- Drives a toy rotor's gear from a small motor.
- Mates with an acetal gear: 30 teeth, module 0.3, 20°, unshifted, 2 wide, on 6.4 centres. The ratio must be 2.5:1.
- Datum: the motor's front face, z up. The gear's teeth lie at z 2.9 to 4.9.
- Motor shaft: 1.0, knurled, ending at z 5. A bearing nose 2.5 across stands up to z 0.5.
- The pinion is fitted to the motor first, then passes up through a 4.9 hole in the floor above the motor.
- Space above is free to z 7.
- Speed is 26,000 rpm in hover and 31,000 at full throttle. Torque is 1.1 mN m, or 3.0 with the rotor blocked.
- Runs dry; 400,000 a year.

A ratio of 2.5 against 30 teeth means 12 teeth. With so few, a standard 20° profile is undercut at the root. A shift of +0.3 cures that and suits the 6.4 mm centres. The tips come to 4.38 mm, so the pinion passes the 4.9 mm hole with about 0.25 mm a side.

I mould it in PA6, which is tough and wears less against acetal than acetal would on itself.

The body is 4.8 mm long, more than twice the gear's width, because the shaft needs the length for grip. The bore is 0.93 mm and 3.9 mm deep, pressed on the 1.0 mm knurl. It ends in a step that stops on the shaft's end, so the height is right without a gauge. A 0.6 mm hole runs on through the top and lets the air out as the pinion is pressed on.

The part in CadQuery (millimetres):

```python
"""Pinion. Here z 0 is its lower end, which stands 1.1 above the motor's front face; PINION_Z and MOTOR_Z are levels in the whole toy."""

import math
import cadquery as cq

MODULE = 0.3
PINION_TEETH = 12
PINION_SHIFT = 0.3
BACKLASH = 0.04
PINION_Z, PINION_FACE = 24.4, 4.8
PINION_BORE, PINION_VENT = 0.93, 0.6  # the step between them stops on the motor shaft's end
MOTOR_SHAFT_OUT = 5
MOTOR_Z = 23.3


def pilot_hole(depth, d):
    """A cored hole with a lead-in; it runs up from z 0."""
    profile = [(0, -0.2), (d / 2 + 0.3, -0.2), (d / 2, 0.3), (d / 2, depth), (0, depth)]
    return cq.Workplane("XZ").polyline(profile).close().revolve(360, (0, 0), (0, 1))


def wheel_outline(teeth, shift=0):
    """Involute teeth; one points along +x."""
    pitch = MODULE * teeth / 2
    base, tip, root = pitch * math.cos(math.radians(20)), pitch + MODULE * (1 + shift), pitch - MODULE * (1.35 - shift)
    involute = lambda r: math.tan(a := math.acos(min(base / r, 1))) - a
    thickness = MODULE * (math.pi / 2 + 2 * shift * math.tan(math.radians(20))) - BACKLASH
    half = lambda r: thickness / (2 * pitch) + involute(pitch) - involute(r)
    spot = lambda r, a: (r * math.cos(a), r * math.sin(a))
    radii = [root + (tip - root) * k / 5 for k in range(6)]
    outline = cq.Workplane("XY").moveTo(*spot(root, -half(root)))
    for k in range(teeth):
        a, step = 2 * math.pi * k / teeth, 2 * math.pi / teeth
        outline = (
            outline
            .spline([spot(r, a - half(r)) for r in radii[1:]], includeCurrent=True)
            .threePointArc(spot(tip, a), spot(tip, a + half(tip)))
            .spline([spot(r, a + half(r)) for r in radii[-2::-1]], includeCurrent=True)
            .threePointArc(spot(root, a + step / 2), spot(root, a + step - half(root)))
        )
    return outline.close()


def make_pinion():
    return (
        wheel_outline(PINION_TEETH, PINION_SHIFT)
        .extrude(PINION_FACE)
        .cut(pilot_hole(MOTOR_Z + MOTOR_SHAFT_OUT - PINION_Z, PINION_BORE))
        .cut(cq.Workplane("XY").circle(PINION_VENT / 2).extrude(PINION_FACE + 1))
    )


result = make_pinion()
```
